A racing quadcopter's boards sit in a bay between two laminate plates. This spacer keeps the plates 20 mm apart, and eight of them share the job.

An M3 screw enters each end on the spacer's axis: from below it reaches 5 mm in, from above 6 mm. The plates' holes are 3.2 mm. Two of the eight also carry a plastic antenna holder, whose sleeves have a 4.94 mm bore and are pressed on from the end. The same piece must serve in all eight places.

The screws are tightened to 0.3 N m, about 500 N of pull, and are undone for repairs many times. Weight matters. We need 1,600 a year.

The screws come out often, so the threads should be metal; aluminium 6061-T6 keeps the weight down. The piece is turned from 5 mm round bar, which gives a light press fit in the 4.94 mm sleeves. A hexagon would not seat in them.

Each end is tapped M3 to 8 mm, deeper than either screw reaches, so no screw bottoms before it clamps. The 2.5 mm core holes go 10 mm in from each end and meet: at this length the bar is simply drilled through.

A 0.3 mm chamfer at each end leads the sleeve on. It leaves a 4.4 mm face, which bears on the laminate round its 3.2 mm hole with 500/7.2 = 70 MPa. A larger chamfer would raise that.

Both ends are alike, so it can't be fitted the wrong way up. The surface is anodised.

The model, in CadQuery:

```python
"""Deck standoff."""

import cadquery as cq

M3 = 3
M3_CORE = 2.5
STANDOFF_D, STANDOFF_CHAMFER, STANDOFF_THREAD, STANDOFF_DRILL = 5, 0.3, 8, 10   # the last two are depths from each end: thread, core hole
DECK_STANDOFF_L = 20


length = DECK_STANDOFF_L

post = (
    cq.Workplane("XY")
    .circle(STANDOFF_D / 2)
    .extrude(length)
    .edges("%CIRCLE")
    .chamfer(STANDOFF_CHAMFER)
)
for end in (">Z", "<Z"):
    post = (
        post.faces(end)
        .workplane(origin=(0, 0, 0))
        .cboreHole(M3_CORE, M3, STANDOFF_THREAD, STANDOFF_DRILL)
    )

result = post
```
